- The job: seal a motor's power lead where it enters a plastic cap, and give a clamp something soft to grip.
- Sizes run along the lead from the cap's outer face, z = 0, inward.
- Lead: round jacket, 7.5 in diameter.
- Cap: a plain hole of 9.3 through a 3 mm wall.
- Clamp: a metal ring, 3.5 long, crimped on the free lead until its bore is 8.5. It ends up inside the cap.
- The lead is fitted with grommet and ring first, then drawn outward into the hole. It must stop by itself.
- Resin is poured over the inner end afterwards.
- Wood dust, hose water and some oil; IP67.
- Yearly need: 100,000.

Between jacket and hole there is a ring of space 0.9 mm thick. I fill it with a sleeve 1.1 thick, 7.5 inside and 9.7 outside, so the rubber is squeezed by 18% all the way round. NBR suits oil and water, and a simple press mould makes the shape.

The outer end is tapered, so it enters the 9.3 hole as the lead is drawn through. A flange of 10.5, 1 mm thick, stands 0.6 proud of the hole and stops against the cap's inner face. It also gives the resin a shoulder to lock behind.

Past the flange, a tail 3.5 long takes the crimp ring over its full length. The tail is 0.8 thick and the closed ring leaves it 0.5. It grips the jacket hard, and the metal never touches it. The mould parts on the back of the flange.

The model, in FreeCAD:

```python
"""Power lead grommet."""

import FreeCAD as App
import Part
from FreeCAD import Vector

BUSH_SQUEEZE = 0.4
BUSH_FLANGE_T = 1
POWER_LEAD_D = 7.5
POWER_ENTRY_D = 9.3
POWER_FRONT_T = 3
BUSH_FLANGE_H = 0.6
BUSH_TAIL_T = 0.8
CRIMP_L = 3.5


def section(*points):
    """Half section through (radius, z) points, to be revolved about Z."""
    corners = [Vector(r, 0, z) for r, z in points]
    return Part.Face(Part.makePolygon(corners + corners[:1]))


lead_d = POWER_LEAD_D
entry_d = POWER_ENTRY_D
wall = POWER_FRONT_T

skin_r, flange_r, tail_r, back = (entry_d + BUSH_SQUEEZE) / 2, entry_d / 2 + BUSH_FLANGE_H, lead_d / 2 + BUSH_TAIL_T, wall + BUSH_FLANGE_T
half = section((lead_d / 2, 0.3), (skin_r - 0.3, 0.3), (skin_r, 0.9), (skin_r, wall), (flange_r, wall),
               (flange_r, back), (tail_r, back), (tail_r, back + CRIMP_L), (lead_d / 2, back + CRIMP_L))
bush = half.revolve(Vector(0, 0, 0), Vector(0, 0, 1), 360)

result = bush
Part.show(result)
```
